M10 bolts pass right through the 40 mm square, 3 mm thick steel tubes of a vehicle frame, eight at the axle bearings and two at the wheel springs, and without support they would squeeze the hollow tube flat. Design what supports the tube at each bolt: it must let the bolt through, take a clamping force of 15 kN between the tube's two outer faces, and leave both faces flat for the parts that bear on them. The holes in the tube may be up to 20 mm wide, and 600 pieces are needed a year for use in damp air.

A tube wall 3 mm thick can't carry 15 kN across a 34 mm hollow, so the force needs a straight path from face to face. A sleeve gives it one: 40 mm long, as deep as the frame tube, with an 11 mm bore that clears the M10 bolt.

With 15 mm outside, its section is 0.785 x (15² - 11²) = 82 mm². The clamping force then makes 184 MPa, which S235 bears, though without much over; the bolts must be tightened by torque. The size is plain tube with a 2 mm wall, so the part is only sawn to length and deburred. It goes right through both walls, is welded in at each end and dressed flush. The weld also closes these holes against water.

CAD program (CadQuery, mm):

```python
"""Frame sleeve. Keeps a through bolt from crushing the tube."""

import cadquery as cq

TUBE = 40
SLEEVE_D = 15
CLEAR = 11

result = cq.Workplane("XY").circle(SLEEVE_D / 2).circle(CLEAR / 2).extrude(TUBE)
```
